A single overhead shaft raises both sides of a pallet lift through chains. Positions are from its middle.

- Lift wheels at ±725, with hubs from 659 to 749. Each chain pulls 6.0 kN down at a radius of 109.4.
- Drive wheel at +462, with its hub from 396 to 486. Its chain pulls 12.1 kN down and brings 1,320 N m, half for each side.
- Two bearings at ±595. Bearings and wheels are bought to suit the shaft's diameter, and all slide on from the ends. The lift wheels' hubs face each other, and each wheel's keyway is ordered in line with the middle of a tooth gap.
- Twist may put the two sides no more than 1 mm out of level.
- The teeth of both lift wheels must stand in phase, and neither wheel may slide off its end.
- Speed 9.4 rpm, reversing, in dust.

One shaft a machine, 60 a year.

Twist sets the least diameter. From the drive wheel it is 1,187 to the left lift wheel and 263 to the right one, each with 660 N m. At 65 diameter the difference is 0.5 mm at the chains, half the limit. At 50 it would be 1.4, over the limit.

Strength then follows. The overhung wheel bends the shaft with 6.0 × 130 = 780 N m at the bearing, which is 29 MPa, with 12 MPa of shear.

Ground C45 bar has one diameter from end to end, so bearings and wheels slide on and nothing is turned. It is sawn to 1,498, level with the outer hub faces. Three keyways, 18 wide, 7 deep and 70 long, are milled in one setting and lie in one line. As each wheel's own keyway is in line with a tooth gap, this puts the lift wheels in phase; as they face opposite ways, keyways cut between the middle of a gap and the middle of a tooth would not. Each end has two tapped M8 holes, 32 apart, for a retaining washer.

CAD program (OpenSCAD, mm):

```openscad
// Cross shaft.

$fn = 180;
eps = 0.01;

PITCH = 1.25;  // M8, ISO 261, coarse
POST_X = 725;
ROW = 31.88;
TOOTH_W = 15.8;
WHEEL_W = ROW + TOOTH_W;
SHAFT_D = 65;
DRIVE_X = 462;
SHAFT_L = round(2 * POST_X + WHEEL_W);
SHAFT_KEY = [18, 11, 70];  // DIN 6885 A
SHAFT_KEY_DEPTH = 7;
KEY_SHIFT = 21;
SHAFT_KEY_Z = [POST_X - KEY_SHIFT, KEY_SHIFT - POST_X, DRIVE_X - KEY_SHIFT];
END_SCREWS = [[0, -16], [0, 16]];
SCREW_D = 8;
SCREW_DEPTH = 16;

function tap_drill_depth(depth, pitch) = depth + 3 * pitch;

// Blind tapped hole, down from the origin
module tapped_hole(d, depth, pitch) {
    translate([0, 0, -depth])
        cylinder(d = d, h = depth + eps);
    translate([0, 0, -tap_drill_depth(depth, pitch)])
        cylinder(d = d - pitch, h = tap_drill_depth(depth, pitch) + eps);
}

// Closed keyways in the +x side of the shaft
module key_seats(diameter, key, depth, places) {
    for (z = places)
        translate([diameter / 2 - depth, 0, z])
            rotate([90, 0, 90])
                linear_extrude(2 * depth)
                    hull()
                        for (s = [-1, 1])
                            translate([0, s * (key[2] - key[0]) / 2])
                                circle(d = key[0]);
}

difference() {
    cylinder(d = SHAFT_D, h = SHAFT_L, center = true);  // ground shafting, h6
    key_seats(SHAFT_D, SHAFT_KEY, SHAFT_KEY_DEPTH, SHAFT_KEY_Z);
    for (k = [0, 1], p = END_SCREWS)
        mirror([0, 0, k])
            translate([p[0], p[1], SHAFT_L / 2])
                tapped_hole(SCREW_D, SCREW_DEPTH, PITCH);
}
```
